A robotic hand's thumb ends in this bone, inside a soft skin. Datum: the axis of its hinge pin, x along the pin, z toward the tip, palm side −y.

The bone before it is 14.8 mm across. It holds a 2 mm pin in two cheeks, 9.4 mm apart, with eyes of 4.6 mm radius. This part turns on the pin through 70 degrees toward −y, and has to stop when straight. Between its own eyes goes a return spring 5.2 wide, about 8 mm outside, with a 0.7 mm leg 10 long at x = −2.25, y = 3.6.

The tendon arrives at y = −4.5 through a ceramic eyelet, 2.5 x 4, and ends here in a knot about 3 mm thick. It pulls with up to 115 N.

The skin's inside, unstretched, is 13 mm across and closes in a dome 29.1 mm from the pin. It should be stretched slightly, to grip. Two a year, dry rooms.

The skin sets the outside. The bone narrows from 14.8 mm at the pin to 13.8 mm and ends in a dome at 29.5 mm, so it stretches the skin by 0.4 mm a side.

The hinge is an inner fork, 8.9 mm wide, with a 5.6 mm slot for the spring. That leaves eyes 1.65 mm thick. On a 2.08 mm hole, 115 N gives 57.5 / (2.08 × 1.65) = 17 MPa, which PA12 carries.

A shoulder behind the pin stops the thumb straight; the palm side is cut back so that it can bend.

The line enters through the eyelet's 2.55 mm seat and a 1.6 mm hole. It ends in a 3.5 mm pocket bored from the palm side, 14 mm from the pin. The knot is tied there in the open and can't pull back through. The skin then covers it.

Powder printing forms the slots and dome without support; the fine holes are drilled.

The part in FreeCAD (millimetres):

```python
"""Thumb tip bone."""

import math
import FreeCAD as App
import Part
from FreeCAD import Vector

TIP_L = 31
THUMB_TIP_L = 31
BONE_W = (15.8, 14.8, 14.2)
SKIN = 1.5
FULL = 3
FINGER_JOINT = dict(r=4.6, slot=5.6, fork=8.9, line=4.5, wire=0.7, coil=7.2)
EYE_D = 2.08
JOINT_PLAY = 0.25
NOTCH = 42
LINE_HOLE = 1.6
SPRING_TURNS, SPRING_LEG = 6, 10
LEG_HOLE, LEG_HOLE_SHIFT = 1.4, 0.2  # drilled for a spring's leg, which lies against its back
EYELET_D = 2.5
EYELET_L = 4
EYELET_SEAT = 2.55
WAY_END = 14
X, Y, Z = Vector(1, 0, 0), Vector(0, 1, 0), Vector(0, 0, 1)


def polar(r, angle):
    return r * math.cos(math.radians(angle)), r * math.sin(math.radians(angle))


def rod(at, along, d, length):
    return Part.makeCylinder(d / 2, length, Vector(*at), along)


def drilled(at, along, d, depth):
    """A blind hole that ends in the drill's point."""
    point = Part.makeCone(d / 2, 0, 0.3 * d, Vector(*at) + along * depth, along)
    return rod(at, along, d, depth).fuse(point)


def spline(points, start, end):
    """A smooth cubic edge through the points, one unit of parameter apart, with these end derivatives."""
    last = len(points) - 1
    poles = [points[0], points[0] + start * (1 / 3), *points[1:-1], points[-1] - end * (1 / 3), points[-1]]
    for _ in range(60):  # settles on the poles whose curve passes through the points
        poles[2] = (points[1] * 12 - poles[1] * 3 - poles[3] * 2) * (1 / 7)
        for k in range(2, last - 1):
            poles[k + 1] = (points[k] * 6 - poles[k] - poles[k + 2]) * (1 / 4)
        poles[-3] = (points[-2] * 12 - poles[-2] * 3 - poles[-4] * 2) * (1 / 7)
    curve = Part.BSplineCurve()
    curve.buildFromPolesMultsKnots(poles, [4] + [1] * (last - 1) + [4], [float(k) for k in range(last + 1)], False, 3)
    return curve.toShape()


def section(z, x0, x1, y0, y1, n):
    """A rounded outline across z. n: 2 is an ellipse, 6 nearly square."""
    x, y, edges = (x0 + x1) / 2, (y0 + y1) / 2, []
    for high in (y1 - y, y0 - y):
        turns = [k * math.pi / 400 for k in range(401)]
        fine = [Vector(x + (x1 - x) * math.copysign(abs(math.cos(t)) ** (2 / n), math.cos(t)), y + high * (math.sin(t) ** (2 / n) if 0 < k < 400 else 0), z) for k, t in enumerate(turns)]
        run = [0.0]
        for a, b in zip(fine, fine[1:]):
            run.append(run[-1] + (b - a).Length)
        points = [fine[0]]
        for k in range(1, 12):
            s = run[-1] * k / 12
            i = max(j for j, r in enumerate(run) if r <= s)
            points.append(fine[i] + (fine[i + 1] - fine[i]) * ((s - run[i]) / (run[i + 1] - run[i])))
        points.append(fine[-1])
        way = Vector(0, math.copysign(run[-1] / 12, high), 0)
        edges.append(spline(points, way, way * -1))
    return Part.Wire(edges)


def even(rows, count):
    """Rows at even steps, on curves that pass through the given ones and never overshoot them."""
    steps = [math.hypot(b[0] - a[0], max(abs(v - u) for u, v in zip(a[1:5], b[1:5]))) for a, b in zip(rows, rows[1:])]
    rates = [[(v - u) / h for u, v in zip(a, b)] for a, b, h in zip(rows, rows[1:], steps)]
    slopes = [rates[0], *([2 * p * q / (p + q) if p * q > 0 else 0 for p, q in zip(a, b)] for a, b in zip(rates, rates[1:])), rates[-1]]
    out = []
    for i in range(count):
        s, k = i * sum(steps) / (count - 1), 0
        while k < len(steps) - 1 and s > steps[k]:
            s, k = s - steps[k], k + 1
        t, h = s / steps[k], steps[k]
        out.append([(1 + 2 * t) * (1 - t) ** 2 * a + t * (1 - t) ** 2 * h * p + t * t * (3 - 2 * t) * b + t * t * (t - 1) * h * q for a, b, p, q in zip(rows[k], rows[k + 1], slopes[k], slopes[k + 1])])
    return out


def body(rows, count):
    """A smooth solid through rows (z, x0, x1, y0, y1, n)."""
    return Part.makeLoft([section(*r) for r in even(rows, count)], True, False, False, 8)


def round_row(z, across):
    return z, -across / 2, across / 2, -across / 2, across / 2, FULL


def spring_leg_x(joint):
    return SPRING_TURNS * (joint["wire"] + 0.05) / 2


def leg_hole_at(joint):
    return LEG_HOLE_SHIFT - spring_leg_x(joint), joint["coil"] / 2 - LEG_HOLE_SHIFT


def eyelet_z(joint):
    """How far from the pin an eyelet's mouth lies: its rim is flush with the notch, so that the line touches no nylon."""
    return (joint["line"] + EYELET_D / 2) / math.tan(math.radians(NOTCH))


def hinge_root(joint):
    """What to cut for the root half of a finger joint, with the inner fork."""
    r, far = joint["r"], 20
    slope = far * math.tan(math.radians(90 - NOTCH))
    # the notch that lets it bend; the shoulder behind the pin stops it straight
    outline = [(0, 0), (far, 0), (far, -far), (-far, -far), (-far, slope), (0, 0)]
    waste = Part.Face(Part.makePolygon([Vector(-12, y, z) for y, z in outline])).extrude(X * 24)
    cuts = [waste.cut(rod((-13, 0, 0), X, 2 * r, 26))]
    cuts.append(rod((-joint["slot"] / 2, 0, 0), X, 2 * (r + JOINT_PLAY), joint["slot"]))
    for side in (-1, 1):
        cuts.append(rod((side * joint["fork"] / 2, 0, 0), X * side, 2 * (r + JOINT_PLAY), 8))
    cuts.append(rod((-12, 0, 0), X, EYE_D, 24))
    cuts.append(drilled((*leg_hole_at(joint), 0), Z, LEG_HOLE, SPRING_LEG + 1))
    cuts.append(drilled((0, -joint["line"], 0), Z, EYELET_SEAT, eyelet_z(joint) + EYELET_L))
    cuts.append(rod((0, -joint["line"], 0), Z, LINE_HOLE, WAY_END + 1))
    return cuts


def dome_rows(end, across):
    """Rows that close a digit, that wide, in a dome at end."""
    rise = 0.6 * across
    return [(*round_row(end - rise + rise * s / math.sin(math.radians(82)), across * c)[:5], FULL - 0.9 * s) for c, s in (polar(1, a) for a in (0, 20, 40, 55, 70, 82))]


def tip_rows(thumb):
    length, w = (THUMB_TIP_L, BONE_W[1]) if thumb else (TIP_L, BONE_W[2])
    return [round_row(-6, w + 0.1), round_row(0, w), *dome_rows(length - SKIN, w - 1)]


thumb = True

part = body(tip_rows(thumb), 25)
for tool in hinge_root(FINGER_JOINT):
    part = part.cut(tool)
part = part.cut(rod((0, -10, WAY_END), Y, 3.5, 7.5))  # the tendon's knot lies here

result = part.removeSplitter()
Part.show(result)
```
